- Closes the front of a robot's cover and lets two sensors look out.
- Datum: floor, below the middle of the drive axle.
- Recess in the cover: heights 107 to 190 mm, 282 mm wide at the foot and 298 at the top. The curved surface round it lies about 215 mm ahead. The recess's lower corners have a radius of 28 mm. Along its foot a ridge 200 mm wide and 2 mm high, 3 mm behind the curved surface, backs the panel.
- M3 threads 141 mm either side at height 181 mm, in faces 197 mm ahead.
- Depth camera: front 200 mm ahead, height 125 mm; its lenses span 55 mm and are 8 mm high; view 58 × 46 degrees. A tinted pane of 90 × 23 × 1.5 mm goes before it.
- Low lidar: front 189 mm ahead. It needs a free fan of 100 degrees, tilted 15 degrees down, from a point 176 mm ahead at height 166 mm.
- Indoors; light knocks. 2,000 a year.

The camera sits 15 mm behind the cover's surface. An opening out there would have to be 8 + 2 × 15 × 0.42 = 21 mm high; close to the camera it needs only 12. So the panel's middle is dished about 12 mm deep, and a flat sunk into the dish's lower slope puts the window's face at 205 mm. The window is 80 × 18 mm. With a 2.5 mm wall the pane, glued behind, ends 1 mm before the camera.

The low lidar looks through a funnel, 44 × 12 mm at its throat and 102 × 16 at the face. At the throat, 14 mm ahead of the scan's centre, the tilted fan is 35 mm wide. The funnel also hides the lidar's surroundings.

ABS is moulded with the draw straight ahead, and both openings taper along it. Two bosses in the top corners meet the threaded faces, with the screw heads sunk. There is also a 2 mm pinhole near one top corner.

The model, in CadQuery:

```python
"""Front panel."""

import math
import cadquery as cq

CORNER_X, CORNER_Y, CORNER_R, BOW = 123, 139, 65, 1500
SIDE_ARC, END_ARC = (math.degrees(math.asin(v / (BOW - CORNER_R))) for v in (CORNER_Y, CORNER_X))
SHELL_LOW = 25
SHELL_TOP = 192
SHELL_OUT = 9
TOP_OUT = 4.5
LEAN = (SHELL_OUT - TOP_OUT) / (SHELL_TOP - SHELL_LOW)
GAP = 0.3  # between covers
SHUT_ANGLE = 3.5  # the lean of edges along which a mould's halves shut on each other
SHUT = math.tan(math.radians(SHUT_ANGLE))
PANEL_T, PANEL_LOW, PANEL_HALF, PANEL_FOOT_HALF, PANEL_R = 2.5, 107, 149, 141, 28
PANEL_TOP = SHELL_TOP - PANEL_T
INSIDE_R = PANEL_T / 2  # in the corners between moulded walls
PANEL_SCREW_X, PANEL_SCREW_Z, PANEL_SEAT = 141, 181, -197
PINHOLE, PINHOLE_D, PINHOLE_Y = (116, 186.5), 2, -206
DISH_Y, DISH_HALF, DISH_TOP, DISH_LOW, DISH_BLEND = -202.5, 126, 182, 110, 6
PAD_Y, PAD_SIZE, PAD_Z = -205, (142, 38), 132
SLOT_Z, SLOT_SIZE, FUNNEL_Y, FUNNEL_SIZE = 161, (102, 16), -190, (44, 12)
FUNNEL_LAND = 1.2  # a straight throat ends its taper
WINDOW_Z = 125
WINDOW_SIZE = (80, 18)


def rim(angle, out=0):
    """The point of the plan whose outward normal has that angle."""
    c, s, reach = math.cos(math.radians(angle)), math.sin(math.radians(angle)), BOW - CORNER_R
    x, y, r = CORNER_X, CORNER_Y, CORNER_R
    if abs(s) * reach < CORNER_Y:
        x, y, r = CORNER_X - reach * math.cos(math.radians(SIDE_ARC)), 0, BOW
    elif abs(c) * reach < CORNER_X:
        x, y, r = 0, CORNER_Y - reach * math.cos(math.radians(END_ARC)), BOW
    return x * math.copysign(1, c) + (r + out) * c, y * math.copysign(1, s) + (r + out) * s


ARC_ENDS = [turn + a for turn in (0, 180) for a in (-SIDE_ARC, SIDE_ARC, 90 - END_ARC, 90 + END_ARC)] + [360 - SIDE_ARC]


def plan(out, z):
    return cq.Wire.assembleEdges([
        cq.Edge.makeThreePointArc(*[cq.Vector(*rim(angle, out), z) for angle in (a, (a + b) / 2, b)])
        for a, b in zip(ARC_ENDS, ARC_ENDS[1:])
    ])


def wall_out(z):
    return SHELL_OUT - LEAN * (z - SHELL_LOW)


def hull(lift, low, high, top_lift=None):
    """The body whose sides lie lift outside the shell's leaning wall."""
    top_lift = lift if top_lift is None else top_lift
    sections = [plan(wall_out(low) + lift, low), plan(wall_out(high) + top_lift, high)]
    return cq.Workplane(obj=cq.Solid.makeLoft(sections, True))


def panel_outline():
    foot, top = PANEL_LOW + GAP, SHELL_TOP + 10
    points = [(PANEL_FOOT_HALF, foot), (PANEL_HALF + 1, top), (-PANEL_HALF - 1, top), (-PANEL_FOOT_HALF, foot)]
    return cq.Sketch().polygon(points + points[:1]).vertices("<Y").fillet(PANEL_R)


def rounded_loft(*sections):
    """A taper from the rear, through (y, width, height, z of the middle, corner radius)."""
    sketches = []
    for y, w, h, z, r in sections:
        sketch = cq.Sketch().rect(w, h).vertices().fillet(r) if r else cq.Sketch().slot(w - h, h)
        sketches.append(sketch.moved(cq.Location(cq.Vector(0, z, -y))))
    return cq.Workplane("XZ").placeSketch(*sketches).loft(ruled=True)


def cone(r1, r2, length, x, y, z):
    """A cone that runs forward from its first radius at y."""
    return cq.Workplane(obj=cq.Solid.makeCone(r1, r2, length, cq.Vector(x, y, z), cq.Vector(0, -1, 0)))


def panel_behind(wall=0):
    """All that lies behind the panel's face or, with a wall, behind its back."""
    pad = (
        rounded_loft(
            (PAD_Y + wall, PAD_SIZE[0] + 2 * wall, PAD_SIZE[1] + 2 * wall, PAD_Z, 8 + wall),
            (PAD_Y - 14, PAD_SIZE[0] + 14 + 2 * wall, PAD_SIZE[1] + 3 + 2 * wall, PAD_Z, 11 + wall),
        )
        .faces(">Y").edges().fillet(INSIDE_R + wall / 2)
    )
    below = cq.Workplane(origin=(0, -210, DISH_LOW - 10 - 40)).box(400, 40, 40, centered=(True, True, False))
    dish = (
        rounded_loft(
            (DISH_Y + wall, 2 * (DISH_HALF + wall / 2), 70 + 2 * wall, DISH_TOP - 35, 12 + wall),
            (DISH_Y - 16, 2 * (DISH_HALF + 22 + 2 * wall), 100 + 2 * wall, DISH_TOP - 46, 30 + wall),
        )
        .faces(">Y").edges().fillet(DISH_BLEND + wall)
        .cut(hull(3.5 - wall, DISH_LOW - 10, DISH_LOW + 45, -15.5 - wall))
        .cut(below)
        .union(pad)
    )
    return hull(-wall, PANEL_LOW - 50, PANEL_TOP + 50).cut(dish)


def panel_body():
    front = cq.Workplane("XZ", origin=(0, FUNNEL_Y, 0)).placeSketch(panel_outline()).extrude(40)
    above = cq.Workplane(origin=(0, FUNNEL_Y, PANEL_TOP)).box(400, 80, 40, centered=(True, True, False))
    return panel_behind().intersect(front).cut(above)


def panel_openings():
    openings = rounded_loft(
        (FUNNEL_Y, *FUNNEL_SIZE, SLOT_Z, 0),
        (FUNNEL_Y - FUNNEL_LAND, *[v + 0.1 for v in FUNNEL_SIZE], SLOT_Z, 0),
        (DISH_Y, *SLOT_SIZE, SLOT_Z, 0),
    ).union(rounded_loft(
        (PAD_Y + PANEL_T, *WINDOW_SIZE, WINDOW_Z, 7),
        (PAD_Y - 1, WINDOW_SIZE[0] + 0.3, WINDOW_SIZE[1] + 0.3, WINDOW_Z, 7),
    ))
    for y, w, h, z in ((DISH_Y, 118, 28, SLOT_Z), (PAD_Y, 112, 23, WINDOW_Z + 1)):  # a shallow frame round each
        openings = openings.union(rounded_loft((y + 0.4, w, h, z, 3), (y - 0.6, w + 1, h + 1, z, 3.5)))
    for x in (PANEL_SCREW_X, -PANEL_SCREW_X):
        shank = cq.Workplane("XZ", origin=(x, PANEL_SEAT, PANEL_SCREW_Z)).circle(1.7).extrude(4)
        openings = openings.union(shank).union(cone(3.1, 3.3, 10, x, PANEL_SEAT - 3, PANEL_SCREW_Z))
    return openings.union(cone(PINHOLE_D / 2 - 0.2, PINHOLE_D / 2 - 0.2 + 5 * SHUT, 5, PINHOLE[0], PINHOLE_Y, PINHOLE[1]))


def panel_fittings():
    """The low lidar's funnel and two screw bosses."""
    inside = rounded_loft(
        (FUNNEL_Y, FUNNEL_SIZE[0] + 9, FUNNEL_SIZE[1] + 4, SLOT_Z, 0),
        (DISH_Y + 1.5, SLOT_SIZE[0] + 4, SLOT_SIZE[1] + 4, SLOT_Z, 0),
    )
    for x in (PANEL_SCREW_X, -PANEL_SCREW_X):
        inside = inside.union(cone(4.8, 5, 12, x, PANEL_SEAT, PANEL_SCREW_Z))
    return inside.intersect(hull(-1, PANEL_LOW, PANEL_TOP))


def panel_room():
    """All that lies behind the panel's back, which is rounded where the dish's rim, the window's sill and the funnel leave it."""
    room = panel_behind(PANEL_T).cut(panel_fittings())
    roots = ((-212, DISH_TOP + 5), (-214, PANEL_LOW + 2), (DISH_Y + PANEL_T, SLOT_Z - 10))
    edges = []
    for y, z in roots:
        root = cq.Vertex.makeVertex(0, y, z)
        edges.append(min(room.edges().vals(), key=lambda e: e.distance(root)))
    return room.newObject(edges).fillet(INSIDE_R)


result = panel_body().cut(panel_room()).cut(panel_openings())
```
